- Covers the live terminals at one end of a four-pole breaker; the same cover serves both ends.
- Datum: middle of the breaker's back; x across, y toward this end, z forward.
- Breaker body: 280 wide; steps at y 147 up to z 68 and at y 124 up to z 104. Up to z 68 it runs on to y 164, narrowed to 272.8. In front of z 104 the breaker's front cover ends at y 123.6 and rises to z 116 at the line end and z 120 at the load end. Walls at x 0, ±70 run on to y 164, with grooves 2.6 mm wide and 4 mm deep from z 104.
- Lugs and clamping screws at x ±35 and ±105 rise to z 92. Two cables a pole leave through the end, axes 27 mm apart at z 56.
- A rear insulating plate closes the back up to z 18, and each pole's end up to z 38. Its walls between the lugs, at x 0, ±70, run from y 164 to 203 up to z 100, and at y 195.5 take 4.2 mm screws with 8 mm heads.
- Barriers between the poles' conductors slide in from the front at x 0, ±70. The rear plate's end has 5 mm grooves for them, from y 206.
- Earthed bolt heads lie in 11.5 mm wells at x ±70, y 131.5, open at z 104, and must be capped.
- Fingers must stay out; warm air and fault gas must get out. The fitter opens the end for the conductors without a saw.
- 20,000 a year.

Cable sizes vary, so the end wall is a grille that the fitter breaks open. Each pole has 14 slots, 1.8 mm wide at 4.2 mm pitch, and a 5 mm slot across in front of them. A finger cannot enter; air and gas can. With fine side cutters the fitter cuts the 2.4 mm bars between them just above the cables, and the 1.3 mm strip that joins their rear ends at each side of the opening. This opens the end down to the rear edge, so the cover drops over cables already in place. The front ends of the bars must stay: taken out whole, the bars leave a gap 24 mm high above a 24 mm cable, and a finger reaches the live lug.

It is injection moulded in flame-retardant PC-ABS with a 2.5 mm wall. The slots lie across the mould's main pull, so one slide moving out along y forms all of them.

The front stands at z 110, clear of the clamping screws at z 92, and the end at y 210. Ribs 2 mm thick reach down to z 100 between the poles. Two round plugs, 10.9 mm across, dip 4 mm into the bolt wells and cap the earthed heads. The three screws sit in 9.2 mm wells, with a slot across each for a sealing wire.

The part in build123d (millimetres):

```python
"""Terminal cover. The fitter cuts the bars of the grille just above the cables, and the strip at their rear ends at each side, which opens it to the rear edge."""

from build123d import *

PITCH, HALF_H = 70, 210
HALF_W = 2 * PITCH
POLES = [PITCH * (k - 1.5) for k in range(4)]
WALLS = [-PITCH, 0, PITCH]
SIDES = (-1, 1)
DRAFT, SKIN, PLAY = 0.5, 2.5, 0.2
SPLIT = 68
FACE = 116
COVER_END, SIDE_END, BODY_END = 124, 147, 164
MOUNT_U, MOUNT_WELL = 131.5, 11.5  # M6 bolts, sunk in capped wells
MOUNT_HOLES = [(s * PITCH, e * MOUNT_U) for e in SIDES for s in SIDES]
SHROUD_FACE, SHROUD_NOSE, PLATE_RIM, COMB_TOP = 110, 105, 18, 38
SHROUD_SCREW_U = 195.5
POST_TOP = 100
SLOT_PITCH, SLOTS, SLOT_W = 4.2, 14, 1.8
GRILLE = ((SLOTS - 1) * SLOT_PITCH + SLOT_W) / 2  # half width
SLOT_X = [x + SLOT_PITCH * (k - (SLOTS - 1) / 2) for x in POLES for k in range(SLOTS)]
BARRIER_GROOVE = (2.5, (HALF_H - 4, HALF_H + 3))
CUT = Mode.SUBTRACT


def span(size, inset=0):
    low, high = sorted(size) if isinstance(size, tuple) else (-size, size)
    return low + inset, high - inset


def about(middle, half):
    return middle - half, middle + half


def patch(xs, ys, mode=Mode.ADD, at=(0,)):
    (x0, x1), (y0, y1) = span(xs), span(ys)
    with Locations(*[(x + x0, y0) for x in at]):
        Rectangle(x1 - x0, y1 - y0, align=Align.MIN, mode=mode)


def discs(diameter, points, mode=Mode.ADD):
    with Locations(*points):
        Circle(diameter / 2, mode=mode)


def block(xs, us, d0, d1, mode=Mode.ADD, at=(0,)):
    with BuildSketch(mode=Mode.PRIVATE) as plan:
        patch(xs, us, at=at)
    drafted(plan, d0, d1, mode)


def boss(diameter, points, d0, d1, mode=Mode.ADD):
    with BuildSketch(mode=Mode.PRIVATE) as plan:
        discs(diameter, points)
    drafted(plan, d0, d1, mode)


def drafted(plan, d0, d1, mode=Mode.ADD, plane=Plane.XY, draft=DRAFT):
    """Pads or pockets that narrow by the draft from d0 to d1."""
    pads = [Solid.extrude_taper(face, (0, 0, abs(d1 - d0)), draft) for face in plan.sketch.faces()]
    add([plane.offset(d0) * (pad if d1 > d0 else pad.mirror(Plane.XY)) for pad in pads], mode=mode)


def bore(diameter, points, d0, d1, plane=Plane.XY, mode=CUT):
    with BuildSketch(plane.offset(d0), mode=Mode.PRIVATE) as plan:
        discs(diameter, points)
    extrude(plan.sketch, d1 - d0, mode=mode)


def ridge(section, xs, d0, d1, mode=Mode.ADD):
    """A side section run across xs, with drafted ends."""
    with BuildPart(mode=Mode.PRIVATE) as run:
        extrude(section.sketch, HALF_H, both=True)
        block(xs, 2 * HALF_H, d0, d1, Mode.INTERSECT)
    add(run.part, mode=mode)


def shroud_form(inset=0):
    """The outside of a terminal cover or, inset by its wall, the room under it."""
    i, start = inset, COVER_END - 5 - inset
    with BuildPart() as form:
        with BuildSketch(Plane.YZ, mode=Mode.PRIVATE) as side:
            with BuildLine():
                nose = (HALF_H - 0.8 - i, SHROUD_NOSE - i)
                Polyline((BODY_END, SHROUD_FACE - i), (start, SHROUD_FACE - i), (start, PLATE_RIM), (HALF_H - i, PLATE_RIM), nose)
                TangentArc((BODY_END, SHROUD_FACE - i), nose, tangent=(1, 0))
            make_face()
        ridge(side, HALF_W - i, PLATE_RIM, FACE)
        if inset:
            block(5.5, (HALF_H - 7, HALF_H + 3), SHROUD_FACE, PLATE_RIM, CUT, WALLS)
        else:
            block(*BARRIER_GROOVE, SHROUD_FACE, PLATE_RIM, CUT, WALLS)
    return form.part


def shroud_steps(mode=CUT):
    block(HALF_W + 30, (0, SIDE_END + 0.7), PLATE_RIM, SPLIT + PLAY, mode)
    block(HALF_W + 30, (0, COVER_END + 0.7), SPLIT, SHROUD_FACE, mode)


def groove_heads(mode=CUT):
    block(4.2, about(BARRIER_GROOVE[1][0] - PLAY, 1.1), FACE, SHROUD_NOSE - 3, mode, WALLS)


form, room = shroud_form(), shroud_form(SKIN)
screws = [(x, SHROUD_SCREW_U) for x in WALLS]
with BuildPart() as cover:
    add(form)
    add(room, mode=CUT)
    shroud_steps()
    for us, root in (((COVER_END + 1, SHROUD_SCREW_U - 5.5), SHROUD_FACE - 2), ((SHROUD_SCREW_U, HALF_H - 6), SHROUD_NOSE)):
        block(1, us, root, POST_TOP, at=WALLS)  # ribs close the walls between the poles
    boss(MOUNT_WELL - 0.6, MOUNT_HOLES[2:], SHROUD_FACE - 2, POST_TOP)
    boss(MOUNT_WELL - 3.8, MOUNT_HOLES[2:], POST_TOP, SHROUD_FACE - SKIN, CUT)
    groove_heads()
    boss(13, screws, SHROUD_NOSE + 1.5, POST_TOP)
    boss(9.2, screws, SHROUD_FACE, POST_TOP + SKIN, CUT)
    bore(4.9, screws, POST_TOP, POST_TOP + SKIN)
    block(10, about(SHROUD_SCREW_U, 1), SHROUD_FACE, SHROUD_NOSE + 1.7, CUT, WALLS)  # for sealing wires
    block(GRILLE + PLAY, about(HALF_H, 4), PLATE_RIM, COMB_TOP + PLAY, CUT, POLES)
    with BuildSketch(Plane.XZ.offset(-HALF_H)):
        patch(SLOT_W / 2, (COMB_TOP + 1.5, 92), at=SLOT_X)
        patch(GRILLE - 1, (95, 100), at=POLES)
    extrude(amount=4, mode=CUT)

result = cover.part
```
